The clear front cover of a wall-mounted switch enclosure needs a light ground for a marking in its upper left corner, one on each of 20,000 covers a year. From the centre of the cover's face, the flat area ends 102 mm to the left and 152 mm up, and an open pocket for a screw cuts off the corner along a 45 degree line through x = -101.3, y = 119.3 and x = -69.3, y = 151.3 mm; the view of the switch behind, from x = -73 to 37 mm and up to y = 103 mm, has to stay free, and the face may be hosed down.

The free area is a diagonal strip between the screw pocket and the view of the switch, so the label is a band at 45 degrees. It is 15.6 mm wide, with long edges of about 75 and 44 mm before the corners are rounded. It keeps 2.5 mm from the pocket, 3 mm from the edges of the flat face and 13 mm from the corner of the switch.

White PET film gives the contrast that a clear cover lacks, and it does not soften in water as paper does. At 0.2 mm with adhesive on its back, it lies almost flush on the face.

A steel-rule die cuts the outline. The two ends of the longer edge are 45 degree points, which would be the first to lift, so all corners are rounded to 1 mm.

CAD program (build123d, mm):

```python
"""Label."""

from build123d import *

HALF_X = 110
HALF_Y = 160
LABEL_T, LABEL_R, LABEL_EDGE, LABEL_RUN = 0.2, 1, 11, (42, 64)


def label_outline():
    x, y = LABEL_EDGE - HALF_X, HALF_Y - LABEL_EDGE
    short, long = (run - LABEL_EDGE for run in LABEL_RUN)
    return [(x, y - short), (x, y - long), (x + long, y), (x + short, y)]


with BuildPart() as label:
    with BuildSketch() as outline:
        Polygon(label_outline(), align=None)
        fillet(outline.vertices(), LABEL_R)
    extrude(amount=LABEL_T)

result = label.part
```
